This upright closes the free edge of a framed cabinet door, 1,038 mm high and 26 mm thick. Measure x from its panel edge, z from its foot.

- The next door's edge is at x = 32.4.
- End rails, 30 mm wide, meet it in 45-degree mitres, with tenons 8 mm thick and 23 mm high.
- Middle rails have tenons 8 x 10 mm, 14 mm long, at z = 396, 528 and 896. Panels between have 8 mm tongues, 7 mm long.
- On the front: a ring fixing through a 6 mm hole at x = 15, z = 486; 2 x 12 mm plate screws at x = 15, z = 409 and 597; a lock post on M3 screws from behind, x = 19, z = 522.5 and 537.5, adjustable.
- A fixed tongue, 3 mm thick and 24 mm high, passes at x = 31.2, z = 530.
- Pull: 100 N.
- 120 a year.

At 30 x 26 mm in ash, the stile has room for its joints on one edge and its fittings on the face. Both ends are mitred and slotted 8.2 mm wide and 23 mm deep, to take the end rails' tenons. One groove, 8.2 mm wide and 7 mm deep, holds the panels. The three mortises go 14.5 mm deep from the same edge.

The lock post's holes are 4 mm for M3 screws, so the post can shift 0.5 mm each way into line. Their place matters: at x = 19 they leave 2.5 mm of wood beyond the middle mortise, while on the centreline the lower one would break into it.

The fixed tongue reaches back to x = 29.7 and would touch a straight edge at x = 30. A notch 1.5 mm deep gives it 1.2 mm of clearance. Its round ends are those of the cutter.

The part in CadQuery (millimetres):

```python
"""Left meeting stile."""

import cadquery as cq

HEIGHT = 1750
POST = 50  # also the section of the top, side and back rails
SILL_TOP = 658
FIT, LEAD_IN = 0.2, 1
TENON = 12
EASE = 0.5
GAP = 2
STILE = 30
MID_RAIL = 24
DOOR_T = 26
DOOR_Z = SILL_TOP + GAP
DOOR_H = HEIGHT - POST - GAP - DOOR_Z
FLOWER_H, WAIST_H, OVAL_H = 354, 108, 344
LIGHTS = (FLOWER_H, WAIST_H, OVAL_H)
LIGHT_Z = [STILE + sum(LIGHTS[:i]) + i * MID_RAIL + h / 2 for i, h in enumerate(LIGHTS)]
MID_Z = [z + (h + MID_RAIL) / 2 for z, h in zip(LIGHT_Z, LIGHTS)]
DOOR_TENON, DOOR_GROOVE, STUB_TENON = 8, 7, 14
PLATE_H = 238
PLATE_Z = 1163
FIXING_L = 12
FIXING_PILOT = 1.4
FIXING_IN = 25
FIXING_Z = (FIXING_IN - PLATE_H / 2, PLATE_H / 2 - FIXING_IN)
INNER_PULL_Z, LOCK_Z = 1146, 1190
EYE_HOLE = 6
LOCK_H = 24
LOCK_IN = 4
THREAD_CLEAR = 4
THREAD_Z = (-7.5, 7.5)
HASP_NOTCH = 1.5

STUB_H, BRIDLE = MID_RAIL - 2 * DOOR_GROOVE, STILE - DOOR_GROOVE


def mortise(z, depth, high, thick):
    """A slot of the tenon's own size, whose ends are chopped square."""
    high, thick = high + FIT, thick + FIT
    face = cq.Workplane("YZ", origin=(0, 0, z))
    lead_in = (
        face.rect(thick + 2 * LEAD_IN, high + 2 * LEAD_IN)
        .workplane(offset=LEAD_IN)
        .rect(thick, high)
        .loft()
    )
    return face.rect(thick, high).extrude(depth), lead_in


stile = (
    cq.Workplane("XZ")
    .polyline([(0, STILE), (STILE, 0), (STILE, DOOR_H), (0, DOOR_H - STILE)])
    .close()
    .extrude(DOOR_T / 2, both=True)
)

# Bridles at the mitred ends
bridles = (
    cq.Workplane()
    .pushPoints([(STILE / 2, 0, 0), (STILE / 2, 0, DOOR_H)])
    .box(STILE, DOOR_TENON + FIT, 2 * BRIDLE)
)
stile = stile.cut(bridles)

# Panel groove
groove = cq.Workplane().box(DOOR_GROOVE, DOOR_TENON + FIT, DOOR_H, centered=(False, True, False))
stile = stile.cut(groove)

for z in MID_Z:
    for tool in mortise(z, STUB_TENON + EASE, STUB_H, DOOR_TENON):
        stile = stile.cut(tool)

front = cq.Workplane("XZ", origin=(0, -DOOR_T / 2, 0))

# Notch for the lock tongue
notch = (
    front.moveTo(STILE - HASP_NOTCH + (TENON + FIT) / 2, LOCK_Z - DOOR_Z)
    .slot2D(LOCK_H + 2 * GAP + TENON + FIT, TENON + FIT, 90)
    .extrude(-DOOR_T)
)
stile = stile.cut(notch)

# For the split pin, the backplate's screws, and the lock post
result = (
    stile.copyWorkplane(front)
    .pushPoints([(STILE / 2, INNER_PULL_Z - DOOR_Z)])
    .hole(EYE_HOLE)
    .copyWorkplane(front)
    .pushPoints([(STILE / 2, PLATE_Z + z - DOOR_Z) for z in FIXING_Z])
    .hole(FIXING_PILOT, FIXING_L)
    .copyWorkplane(front)
    .pushPoints([(STILE / 2 + LOCK_IN, LOCK_Z + z - DOOR_Z) for z in THREAD_Z])
    .hole(THREAD_CLEAR)
)
```
